Please design the long side of a low robot's welded frame: two per robot, 100 a year, one drawing for both sides, the left one turned half round. x runs forward from the drive axle, z up from the floor, as on the right side.

It stands on the base plate at z = 40 and ends under the deck at 197, within x = ±660. M4 screws hold a side panel at x = ±610, ±531, -215, -175, 203 and 243, each at z = 46 and 167, and a light strip at x = -620, -204, 212 and 628, z = 183.5. Two cross members, 8 mm thick, are welded end-on to its inner face, up to z = 189: at x = -203 and 231 on the right plate, which on the left one, being turned, is x = 203 and -231.

These must pass through:
- a 150 mm wheel, sideways, axle at z = 75
- a pivot pin with a 26 mm head at x = 310, z = 62, on both sides
- a scanner groove, x ±580, z 72 to 108
- right side only, a switch box, x -548 to -320, z 58 to 148
- a button's 22 mm nut at (523, 139)
- a lamp lead at (-290, 192)

Nearly everything here is an opening in a flat wall, so it is one laser-cut plate of S355, 1310 × 157 × 6 mm. Six millimetres gives an M4 thread eight turns. The 20 threads are cut after welding, so they stay clean and in place. Three of them then have a cross member's end right behind them: x = -204, z = 183.5 on the right plate, and x = 203 at z = 46 and 167 on the left one. These are first drilled 3.3 mm on into that end, 12 mm deep in all, so that the tap can run out.

The wheel arch is 162 mm wide and reaches z = 156, which leaves 6 mm round the tyre and a 41 mm bridge of plate above it. The groove's window is 1180 × 40 mm.

Turning the plate half round swaps its ends, so the pin's 28 mm opening appears at both x = 310 and -310. Both run up into the groove's window. The switch box's window is 4 mm clear all round; on the left side it stays unused, which is cheaper than a second drawing. The button gets a 34 mm hole, and the lamp lead a 10 mm notch open to the top edge.

CAD program (build123d, mm):

```python
"""Side plate, drawn flat: the sketch's y is the height z above the floor, and the thickness runs outward from the inner face."""

from collections import namedtuple
from build123d import *

HEIGHT = 200
BELLY = 30
DECK_T = 3
UNDER = HEIGHT - DECK_T
GROOVE_Z = (75, 105)
GROOVE_END = 580
STRIP_SCREW_Z = 183.5
STRIP_SCREW_XS = (-620, -204, 212, 628)
TAPE_Z = 192
SIDE_BUTTON = (523, 139)
RECESS_X = (-538, -330)
RECESS_Z = (58, 148)
BASE_T = 10
FLOOR = BELLY + BASE_T
SIDE_T, SIDE_END = 6, 655
PANEL_SCREW_ZS = (46, 167)
PANEL_SCREW_XS = (-610, -531, -215, -175, 203, 243, 531, 610)
WHEEL_D = 150
AXLE_Z, WHEEL_ROOM = WHEEL_D / 2, WHEEL_D / 2 + 6
PIVOT = (310, 62)
Z = Vector(0, 0, 1)
CUT = Mode.SUBTRACT
SIDES = (-1, 1)
PITCH = {3: 0.5, 4: 0.7, 5: 0.8, 6: 1, 8: 1.25, 10: 1.5}
CORE = {3: 2.5, 4: 3.3, 5: 4.2, 6: 5, 8: 6.8, 10: 8.5}
Drilled = namedtuple("Drilled", "at along d depth through tap sink ream pitch", defaults=(0, 0, False, 0))


def level(points, z):
    return [(x, y, z) for x, y in points]


def tapped(m, points, depth, along=-Z, through=True, pitch=0):
    return [Drilled(Vector(p), along, m - pitch if pitch else CORE[m], depth, through, m, pitch=pitch) for p in points]


def rect(x0, x1, y0, y1, r=0, mode=Mode.ADD):
    with Locations(((x0 + x1) / 2, (y0 + y1) / 2)):
        RectangleRounded(abs(x1 - x0), abs(y1 - y0), r, mode=mode) if r else Rectangle(abs(x1 - x0), abs(y1 - y0), mode=mode)


def discs(d, points, mode=CUT):
    with Locations(*points):
        Circle(d / 2, mode=mode)


def drill(holes):
    """A blind hole ends in the drill's point; a blind thread is drilled three pitches deeper."""
    tools = []
    for h in holes:
        r, core = (h.tap or h.d) / 2, h.d / 2
        end = h.depth + (3 * PITCH[h.tap] if h.tap and not h.through else 0)
        mouth = [(h.sink / 2, 0), (r, h.sink / 2 - r)] if h.sink else [(r, 0)]
        floor = [(0, end)] if h.through else [*([(core, h.depth), (core, end)] if h.tap else []), (0, end + 0.6 * core)]
        section = Face(Wire.make_polygon([(u, 0, v) for u, v in [(0, 0), *mouth, (r, h.depth), *floor]]))
        tools.append(Plane(h.at, z_dir=h.along) * Solid.revolve(section, 360, Axis.Z))
    add(tools, mode=CUT)


PANEL_SCREWS = [(x, z) for x in PANEL_SCREW_XS for z in PANEL_SCREW_ZS]
STRIP_SCREWS = [(x, STRIP_SCREW_Z) for x in STRIP_SCREW_XS]
SIDE_HOLES = tapped(4, level(PANEL_SCREWS + STRIP_SCREWS, SIDE_T), SIDE_T)
TAPE_LEAD_X = 290

with BuildPart() as plate:
    with BuildSketch():
        rect(-SIDE_END, SIDE_END, FLOOR, UNDER)
        rect(-GROOVE_END - 10, GROOVE_END + 10, GROOVE_Z[0] - 5, GROOVE_Z[1] + 5, 5, CUT)
        rect(RECESS_X[0] - 14, RECESS_X[1] + 14, RECESS_Z[0] - 4, RECESS_Z[1] + 4, 3, CUT)
        rect(-WHEEL_ROOM, WHEEL_ROOM, -WHEEL_ROOM, AXLE_Z + WHEEL_ROOM, 50, CUT)  # the wheel comes off through this arch
        for s in SIDES:  # and the pivot pin through one of these
            rect(s * PIVOT[0] - 14, s * PIVOT[0] + 14, PIVOT[1] - 14, GROOVE_Z[1], 13, CUT)
        discs(34, [SIDE_BUTTON])
        rect(-TAPE_LEAD_X - 5, -TAPE_LEAD_X + 5, TAPE_Z - 5, HEIGHT + 5, 3, CUT)
    extrude(amount=SIDE_T)
    drill(SIDE_HOLES)

result = plate.part
```
